Between two slide-in power supplies, something has to steer both and lock the right-hand one. The datum is midway between them, at the outer faces of the case's front wall and floor, both 0.8 mm thick. The supplies' sides lie at x ±4.55 and their undersides at z 2.8; they are 37.4 mm high and 137 mm long. M3 screws come through the front wall at x 0, z 13.5 and 29.5, and through the floor at x 0, y 125.

The right-hand supply has a sprung hook, 10 mm long from y 4.8, at z 22.5 to 23.3, reaching 2 mm beyond its side. Along its lower left edge runs a rebate, 4 wide and 8 high, from y 18 to its rear. The part must stop the supply there, refuse an upturned one, hold 150 N against withdrawal and let cooling air cross. Yearly need: 15,000.

Steering two flat sides over a long stroke calls for a straight channel. It is folded from 0.8 mm DC01 steel in a progressive die and zinc plated. At 8.3 mm wide it leaves 0.4 mm to each supply, and its flanges have 3 mm chamfers at the front so that a supply does not catch.

The hook drops into a window of 11.6 x 4 mm, with 0.8 mm of play at each end. At 150 N it bears on 0.8 x 0.8 mm, or 234 MPa. The front flange lies against the wall, so the wall shares the pull with the floor screw.

A tab, 12 mm long, is lanced from the web at z 8. It runs in the rebate and meets its end at y 18. It stands edge-on to the push, so 12 mm of metal resists. Four windows of 17 x 20 mm pass air. Three tapped collars, 1 mm high, take the screws.

CAD program (CadQuery, mm):

```python
"""Guide. A channel beside each supply; the latch hooks into its web, the key stands edge-on to the push, and air passes its windows."""

import cadquery as cq

T = 0.8
COLLAR = 1  # height of the M3 collars, whose screws take 0.3 Nm
BAY_Z = 21.5
GUIDE_SCREW_Z = (13.5, 29.5)
GUIDE_W, GUIDE_TOP, GUIDE_L, GUIDE_R, GUIDE_NOSE, GUIDE_FOOT_Y = 8.3, 37, 135, 0.5, 20, 125
KEY_Y, KEY_Z, KEY = 18, 8, (12, 4)  # the guide's tab that keys and stops a supply: along y, reach
LEAF_Z = 10
LEAF_H = 10
LEAF_T = 0.8
LEAF_R = 3.2
HOOK_Y = 4.8
HOOK_L = 10
HOOK_PLAY = 0.8
HOOK_Z = LEAF_Z - LEAF_H / 2 - LEAF_R - LEAF_T


def block(low, high, bends, r):
    """A block between two opposite corners, rounded at the bends."""
    size = [b - a for a, b in zip(low, high)]
    return cq.Workplane("XY", origin=low).box(*size, centered=False).edges(bends).fillet(r)


def collar(body, at, way, d):
    """Tapped collar, drawn inward from the outer face."""
    face = cq.Workplane(cq.Plane(origin=at, xDir=(1, 0, 0), normal=way))
    body = body.union(face.circle((d + T) / 2).extrude(T + COLLAR))
    return body.cut(face.circle(d / 2).extrude(T + COLLAR))


GUIDE_COLLARS = [((0, T, z), (0, 1, 0)) for z in GUIDE_SCREW_Z] + [((0, GUIDE_FOOT_Y, T), (0, 0, 1))]

m, edge = T / 2, -GUIDE_W / 2
web = -edge - m

# channel, with the noses of its flanges chamfered
channel = (
    block((edge, GUIDE_NOSE, T), (-edge, GUIDE_L, GUIDE_TOP), "|Y and >X", GUIDE_R + T)
    .cut(block((edge, GUIDE_NOSE, 2 * T), (-edge - T, GUIDE_L, GUIDE_TOP - T), "|Y and >X", GUIDE_R))
    .edges("|Z and <X and <Y")
    .chamfer(3)
)

# front flange, folded from the web
front = block((edge, T, 4), (-edge, GUIDE_NOSE, GUIDE_TOP - 3), "|Z and >X and <Y", GUIDE_R + T).cut(
    block((edge, 2 * T, 4), (-edge - T, GUIDE_NOSE, GUIDE_TOP - 3), "|Z and >X and <Y", GUIDE_R)
)

# hook's slot and air windows in the web
web_plane = cq.Workplane("YZ", origin=(web, 0, 0))
slot = (
    web_plane.center(HOOK_Y + HOOK_L / 2, BAY_Z + HOOK_Z + LEAF_T / 2)
    .rect(HOOK_L + 2 * HOOK_PLAY, 4)
    .extrude(m, both=True)
    .edges("|X")
    .fillet(0.5)
)
windows = (
    cq.Workplane("YZ", origin=(web, GUIDE_L / 2 + 7, GUIDE_TOP / 2))
    .rarray(22, 1, 4, 1)
    .rect(17, 20)
    .extrude(m, both=True)
    .edges("|X")
    .fillet(3)
)
guide = channel.union(front).cut(slot).cut(windows)

for at, way in GUIDE_COLLARS:
    guide = collar(guide, at, way, 3)

# key: a tab that is cut on three sides and turned up
key_width, key_reach = KEY
key_gap = cq.Workplane("XY", origin=(web - m, KEY_Y, KEY_Z)).box(T, key_width, key_reach, centered=False)
key = cq.Workplane("XY", origin=(web, KEY_Y, KEY_Z - m)).box(key_reach, key_width, T, centered=False)
guide = guide.cut(key_gap).union(key)

result = guide
```
